This is the last piece of a collaborative arm: it carries the tool and houses a small circuit board. Heights count from its arm-side end.

There the last joint's spigot, 87 mm across, enters and must stop 9 mm deep. It has eight M3 radial threads 4.5 mm from the end, and a 3 mm dowel at radius 39, at 90°, midway between two screws. A 9 mm wide rubber band covers the screws on a seat 93 mm across. The joint's housing is 98 mm across.

The tool face lies 52 mm from the end and follows ISO 9409-1-50-4-M6, with its 6 mm dowel hole at 0°. The board is 64 mm across, with screws at radius 27, at −20, 110 and 180°. Three sockets and two push buttons, all with M8 × 1 threads, must be reachable from the side.

The tool weighs up to 10 kg, centred 100 mm past the face, and the joint turns it with up to 70 Nm. Dust must stay out. 500 a year.

Nearly every surface is round about one axis, and the ISO fits must run true to the joint. So I turn the flange from 6061 bar in two chuckings, then drill it.

A cup 69 mm wide opens toward the arm and ends in a floor 38 mm down. The board stands 3 mm above that floor, screwed to three M3 threads. Below the floor, 14 mm of metal take the M6 threads, 8 mm deep. Their drill points stop 1.5 mm short of the cup, so no dust gets in. The standard recess, 6.2 mm deep, still leaves 7.8 mm in the middle.

The body is 88 mm across, so its wall is 9.5 mm, enough for the M8 × 1 threads to hold directly. The five ports lie on one level, 23 mm from the end, at least 35° apart, which leaves about 27 mm between centres for plugs and fingers.

At the arm end a collar with countersunk screws takes the spigot. At 70 Nm each screw carries about 200 N.

The part in CadQuery (millimetres):

```python
"""Tool flange."""

from math import cos, radians, sin
import cadquery as cq

FLANGE_OFFSET = 110
LEAD_IN = 0.5
SUNK = 0.3  # countersunk heads lie this far under the face
BAND_SEAT = 2.5
SHOULDER_WIDTH = 9

R = 49  # housing
CENTRE = 58  # seam to the branch's axis
BAND = 9  # width of a seam
SPIGOT_R = 43.5
SEAT_R = R - BAND_SEAT
SEAM_SCREWS, SEAM_SCREW, SEAM_CLEARANCE = 8, 3, 3.4
DOWEL = 3

FLANGE_LENGTH, FLANGE_R = FLANGE_OFFSET - CENTRE, 44
ISO_BOSS_R, ISO_BOSS, ISO_RECESS_R, ISO_RECESS, ISO_BOLT_R = 31.5, 6.5, 15.75, 6.2, 25
FLANGE_FLOOR = 38
TOOL_BOARD_SCREW_R = 27
PORT_Z, IO_ANGLE, BUTTON_ANGLES, SANDER_PORT_ANGLE, SENSOR_PORT_ANGLE = -23, 10, (76, 149), 205, 240


def polar(r, angle, z=0):
    return (r * cos(radians(angle)), r * sin(radians(angle)), z)


def drill(*steps):
    """A cutter along +z from steps of (diameter, depth); it ends in the drill's point."""
    z = -0.5
    points = [(0, z)]
    for d, depth in steps:
        points += [(d / 2, z), (d / 2, depth)]
        z = depth
    points.append((0, z + 0.3 * d))
    return cq.Workplane("XZ").polyline(points).close().revolve(360, (0, 0, 0), (0, 1, 0))


def downward(cutter):
    return cutter.rotate((0, 0, 0), (1, 0, 0), 180)


room, face = SPIGOT_R - SHOULDER_WIDTH, -FLANGE_LENGTH
boss_r, step = ISO_BOSS_R - 0.01, face + ISO_BOSS

profile = [
    (0, face + ISO_RECESS),
    (ISO_RECESS_R, face + ISO_RECESS),
    (ISO_RECESS_R, face + 1),
    (ISO_RECESS_R + 1, face),
    (boss_r - 1, face),
    (boss_r, face + 1),
    (boss_r, step),
    (FLANGE_R - 1.5, step),
    (FLANGE_R, step + 1.5),
    (FLANGE_R, -16),
    (R - 0.5, -12),
    (R - 0.5, -BAND),
    # From the foot of the band's seat, over the collar's end, to the ledge.
    (SEAT_R, -BAND),
    (SEAT_R, 0),
    (SPIGOT_R + LEAD_IN, 0),
    (SPIGOT_R, -LEAD_IN),
    (SPIGOT_R, -BAND),
    (room + LEAD_IN, -BAND),
    (room, -BAND - LEAD_IN),
    (room, -FLANGE_FLOOR),
    (0, -FLANGE_FLOOR),
]
piece = cq.Workplane("XZ").polyline(profile).close().revolve(360, (0, 0, 0), (0, 1, 0))

# Tool face: four M6 threads and a reamed dowel hole
bolt = drill((6, 8), (5, 11))
for angle in (45, 135, 225, 315):
    piece = piece.cut(bolt.translate(polar(ISO_BOLT_R, angle, face)))
piece = piece.cut(drill((6, ISO_RECESS), (5.8, ISO_RECESS + 0.5)).translate((ISO_BOLT_R, 0, face)))

# M3 threads for the tool board
board_screw = downward(drill((3, 6.5), (2.5, 8)))
for angle in (-20, 110, 180):
    piece = piece.cut(board_screw.translate(polar(TOOL_BOARD_SCREW_R, angle, -FLANGE_FLOOR)))

# M8 x 1 ports through the wall
port = cq.Workplane("YZ", origin=(FLANGE_R + 0.5, 0, PORT_Z)).circle(8 / 2).extrude(-12.5)
for angle in (IO_ANGLE, *BUTTON_ANGLES, SANDER_PORT_ANGLE, SENSOR_PORT_ANGLE):
    piece = piece.cut(port.rotate((0, 0, 0), (0, 0, 1), angle))

# Countersunk seam screws through the collar
sink_r, screw_r = round(2.24 * SEAM_SCREW + 2 * SUNK, 2) / 2, SEAM_CLEARANCE / 2
seam_screw = (
    cq.Workplane("XZ", origin=(0, 0, -BAND / 2))
    .polyline([
        (SEAT_R + 1, 0),
        (SEAT_R + 1, sink_r + 1),
        (SEAT_R - (sink_r - screw_r), screw_r),
        (SPIGOT_R - 0.5, screw_r),
        (SPIGOT_R - 0.5, 0),
    ])
    .close()
    .revolve(360, (0, 0, 0), (1, 0, 0))
)
for k in range(SEAM_SCREWS):
    angle = 90 + (k + 0.5) * 360 / SEAM_SCREWS
    piece = piece.cut(seam_screw.rotate((0, 0, 0), (0, 0, 1), angle))

# Dowel hole in the ledge
piece = piece.cut(downward(drill((DOWEL + 0.15, 5))).translate((0, SPIGOT_R - SHOULDER_WIDTH / 2, -BAND)))

result = piece
```
